- Job: holds the foot of a column's left upright to the base leg below it.
- Datum: top inner edge of the leg; u outward across the leg, v up.
- Leg: box tube 100 wide with 1.6 mm walls, so only its side walls, at u 0 and 100, can take a concentrated load.
- Upright: u 40 to 100, with a 6 mm wall against this part. M6 x 12 screws come from inside it at u 54 and 86, v 15, 33 and 121.
- Two side ribs, 2.5 thick, meet its other face at u 42 to 44.5 and 97 to 99.5, up to v 133.
- A mirror-image partner stands on the other leg. Both must offer the uprights one common plane.
- Load: about 400 N m, tipping the upright toward this part.
- Dry, indoors. 100 a year.

Tipping presses the upright on this plate's top edge and pulls at the low screws. Four of them, on average 111 mm below that edge, share 400 N m: about 900 N each.

The plate is laser cut from S355 and welded to the leg and ribs. Its foot runs from u 1 to 99.5, so that the moment reaches both side walls of the leg and not the thin top between them. Above v 45 it narrows to about the upright's width.

Welding would leave the two partners out of plane. The blank is therefore 1 mm thicker, and both are faced together afterwards to 7 mm. The M6 holes are tapped after that; the screws reach 6 mm into them. A window of 34 x 62 lies between the screw rows.

CAD program (FreeCAD, mm):

```python
"""Left gusset back. It and the toe, a lower plate across the ribs' far ends, reach across the leg, so that the column's moment goes into the leg's side walls. Both backs are faced in one plane after welding. The datum, u 0 and v 0, is at y 174, z 113; x is 0 on the face toward the upright."""

import FreeCAD as App
import Part
from FreeCAD import Vector
import math

AHEAD = Vector(1, 0, 0)
HALF = 274
LEG_W = 100
LEG_TOP = 113
LEG_IN = HALF - LEG_W
GUSSET_BACK_T = 7
GUSSET_TOP = 248
GUSSET_IN = 216
GUSSET_OUT = HALF - 0.5
GUSSET_ROWS, GUSSET_SPAN = (128, 146, 234), 32  # the two low rows take the pull
POST = 60
POST_Y = HALF - POST / 2

GUSSET_SCREWS = [Vector(0, POST_Y + u, z) for z in GUSSET_ROWS for u in (-GUSSET_SPAN / 2, GUSSET_SPAN / 2)]


def outline(*corners):
    """A polygon whose corners (u, v) may have a radius (u, v, r)."""
    points = [Vector(0, c[0], c[1]) for c in corners]
    radii = [c[2] if len(c) > 2 else 0 for c in corners]
    rounds = []
    for k, (p, r) in enumerate(zip(points, radii)):
        a = (points[k - 1] - p).normalize()
        b = (points[(k + 1) % len(points)] - p).normalize()
        half = a.getAngle(b) / 2
        reach = r / math.tan(half)
        middle = p + (a + b).normalize() * (r / math.sin(half) - r)
        rounds.append((p + a * reach, middle, p + b * reach))
    edges = []
    for k, (start, middle, end) in enumerate(rounds):
        edges.append(Part.LineSegment(rounds[k - 1][2], start).toShape())
        if radii[k] > 0:
            edges.append(Part.Arc(start, middle, end).toShape())
    return Part.Face(Part.Wire(edges))


def rectangle(u0, u1, v0, v1, r=0):
    return outline((u0, v0, r), (u1, v0, r), (u1, v1, r), (u0, v1, r))


def centred(width, height, r=0, u=0, v=0):
    return rectangle(u - width / 2, u + width / 2, v - height / 2, v + height / 2, r)


def along_x(face, x0, x1):
    return face.translated(AHEAD * x0).extrude(AHEAD * (x1 - x0))


def holes(places, diameter, depth):
    """Holes along x from the places."""
    return [Part.makeCylinder(diameter / 2, depth, at, AHEAD) for at in places]


part = along_x(outline((LEG_IN + 1, LEG_TOP), (GUSSET_OUT, LEG_TOP), (GUSSET_OUT, GUSSET_TOP, 2), (GUSSET_IN - 4, GUSSET_TOP, 2), (GUSSET_IN - 4, LEG_TOP + 45, 20), (LEG_IN + 1, LEG_TOP + 10, 2)),
               0, GUSSET_BACK_T)
part = part.cut(along_x(centred(34, 62, 10, POST_Y, sum(GUSSET_ROWS[1:]) / 2), 0, GUSSET_BACK_T))
part = part.cut(holes(GUSSET_SCREWS, 6, GUSSET_BACK_T))

result = part
Part.show(result)
```
